- A curved cover for the front and underside of a robot's elbow, between two steel walls.
- Datum: elbow axis; y rearward, z up.
- Walls: outer faces 84 mm apart, each 1.5 mm thick, their edge a half circle of R48 round the axis in front, which runs straight on from both ends, rearward and up at 30° to level. Where the upper straight ends, the edge turns square to it and slopes up and forward. Screws come through them at (y, z) (9, 56.4), (−33.9, 28.5) and (−27.3, −34.9), in both walls.
- Inside: a servo case 80 mm across, which may reach 70 °C.
- Outside: the forearm's housing swings past at 50.5 mm from the axis.
- The cover starts just below another cover, whose lower edge is at z 67.4, where the walls have a 9 mm inside radius, and ends at a rear panel at y 43.5.
- It takes knocks, but no working load. It must come off for service.
- 240 a year; no money for a mould.

At 240 a year without a mould, this is a printed piece. The warm servo rules out PLA, which softens near 60 °C; ASA keeps its shape to about 90 °C.

There are 10.5 mm between the servo and the passing forearm, and everything must fit in there. The skin is 1.8 mm thick with its outside at R50, and covers the walls' edges across the full 84 mm. A thinner step inside it drops between the walls and centres the cover.

A 2 mm rib lies against each wall and reaches in to R40.5, half a millimetre from the servo. It carries three bosses, 7.5 mm across and 9 mm long, with 2.5 mm pilots for thread-forming screws from the sides. No screws show on the curved face. The skin's side edges are cut back at the top to clear the walls' 9 mm radius.

The part in OpenSCAD (millimetres):

```openscad
// Barrel cover.

$fn = 96;

PLASTIC_PILOT = 2.5;  // for 3 mm thread-forming screws
COVER_T = 2;
ARM_W = 84;
ARM_T = 1.5;
ARM_BACK = 43.5;
ARM_IN = ARM_W / 2 - ARM_T;
BARREL_R = 50;
SLOPE = 30;
SLOPE_OFFSET = 46.5;
THROAT_R = 9;  // between slope and barrel, where the sides are narrowest
RIB_INSET = 4;
RIB_DEPTH = 7.5;
EDGE_BREAK = 0.6;
BOSS_L = 9;
ARC_STEP = 1.5;  // degrees per facet of the barrel
eps = 0.01;

function polar(r, angle) = r * [cos(angle), sin(angle)];

// A point (y, z) from its distance behind the elbow's axis, square to the slope, and its distance up the slope.
function sloped(across, along) = polar(across, SLOPE) + polar(along, SLOPE + 90);

// Where the barrel's lower tangent reaches y.
function barrel_heel(r, y) = [y, sloped((y - r * sin(SLOPE)) / cos(SLOPE), -r)[1]];

function barrel_line(r) = [for (a = [90:ARC_STEP:270]) polar(r, SLOPE + a)];

function reversed(points) = [for (i = [len(points) - 1:-1:0]) points[i]];

SCREW_INSET = COVER_T + RIB_INSET;
BARREL_SCREWS = [
    sloped(36, BARREL_R - SCREW_INSET + 0.3),
    for (a = [140, 232]) polar(BARREL_R - SCREW_INSET + 0.3, a)
];

// Draws in the YZ plane, extruding towards +x.
module at_x(x) {
    translate([x, 0, 0]) rotate([90, 0, 90]) children();
}

module both_sides() {
    for (s = [0, 1]) mirror([s, 0, 0]) children();
}

module posts(feet, d, length) {
    for (p = feet) translate(p) cylinder(d = d, h = length);
}

module band(outer, inner, start, end) {
    polygon(concat(
        [sloped(start, outer)],
        barrel_line(outer),
        [barrel_heel(outer, end), barrel_heel(inner, end)],
        reversed(barrel_line(inner)),
        [sloped(start, inner)]
    ));
}

// A rib inside the side plate, with bosses for the screws that come through it.
module cover_rib() {
    at_x(ARM_IN - 0.1) mirror([0, 0, 1]) {
        linear_extrude(COVER_T)
            band(BARREL_R - 1, BARREL_R - COVER_T - RIB_DEPTH, SLOPE_OFFSET, ARM_BACK - 8);
        posts(BARREL_SCREWS, RIB_DEPTH, BOSS_L);
    }
}

module screw_holes() {
    at_x(ARM_IN - 0.1) mirror([0, 0, 1])
        translate([0, 0, -eps]) posts(BARREL_SCREWS, PLASTIC_PILOT, BOSS_L + 2 * eps);
}

// Room for the side plate's rounded throat.
module throat() {
    across = SLOPE_OFFSET + COVER_T;
    along = BARREL_R - COVER_T;
    reach = 0.9 * THROAT_R;
    at_x(ARM_IN - 0.1) linear_extrude(COVER_T)
        polygon([sloped(across, along), sloped(across, along + reach), sloped(across - reach, along)]);
}

module cover() {
    difference() {
        union() {
            at_x(0) linear_extrude(ARM_W, center = true)
                band(BARREL_R, BARREL_R - COVER_T + 0.2, SLOPE_OFFSET, ARM_BACK - 0.5);
            at_x(0) linear_extrude(2 * (ARM_IN - 0.1), center = true)
                band(BARREL_R - 1, BARREL_R - COVER_T - 0.6, SLOPE_OFFSET, ARM_BACK - 8);
            both_sides() cover_rib();
        }
        both_sides() {
            screw_holes();
            throat();
        }
        // blunts the sharp upper edge
        translate([-ARM_W / 2 - 1, -BARREL_R, sloped(SLOPE_OFFSET, BARREL_R)[1] - EDGE_BREAK])
            cube([ARM_W + 2, 2 * BARREL_R, 10]);
    }
}

cover();
```
